To hold a handle arm on a slab lifter's leg, a screw pulls the arm's 25 mm spigot, chamfered by 1 mm at its end, against the floor of a socket. Measured forward from the seat under its head, it passes a 2 mm washer, a 3 mm tab and the socket's 9 mm floor, with holes of 10.5 and 11 mm, and then meets an M10 thread 22 mm deep in the spigot; behind the seat, the upright pad leaves 38 mm free, and more once it is tilted flat. The handle can load the joint with 100 N m of bending, it stands in wet dust, and two for each of 300 lifters a year makes 600.

The spigot's thread sets M10; what remains is length, head and strength. Washer, tab and floor take 14 mm. A 30 mm screw puts 16 mm into the thread, 1.6 diameters, and ends 6 mm short of its bottom, so it can't run out of thread before it clamps. A 25 mm screw would leave only 11 mm.

The socket should carry the bending. If it gave no help, the spigot would pry about its edge, 11.5 mm from the screw: 100,500 / 11.5 = 8.7 kN, or 151 MPa on the 58 mm2 of an M10 thread. A standard steel cap screw stands that.

The head is 16 mm across and 10 mm high, which leaves 28 mm to the upright pad. An 8 mm hexagon socket is reached from behind with the pad tilted flat, and needs no room for a spanner round the head.

It is a bought ISO 4762 screw, cold-headed and zinc-plated against the wet.

The part in OpenSCAD (millimetres):

```openscad
// Stub screw.

$fn = 96;

// ISO 4762: d, across, high, key
CAP_HEADS = [
    [4, 7, 4, 3],
    [6, 10, 6, 5],
    [10, 16, 10, 8],
];
d = 10;
long = 30;

head = [for (h = CAP_HEADS) if (h[0] == d) h][0];
across = head[1];
high = head[2];
key = head[3];

bevel = d / 12;
socket = 0.55 * high;
eps = 0.01;

module screw() {
    difference() {
        // Shank and chamfered head
        rotate_extrude()
            polygon([
                [0, -long],
                [d / 2, -long],
                [d / 2, 0],
                [across / 2, 0],
                [across / 2, high - bevel],
                [across / 2 - bevel, high],
                [0, high],
            ]);

        // Hex socket, key is the size across flats
        translate([0, 0, high - socket])
            cylinder(r = key / 2 / cos(30), h = socket + eps, $fn = 6);
    }
}

screw();
```
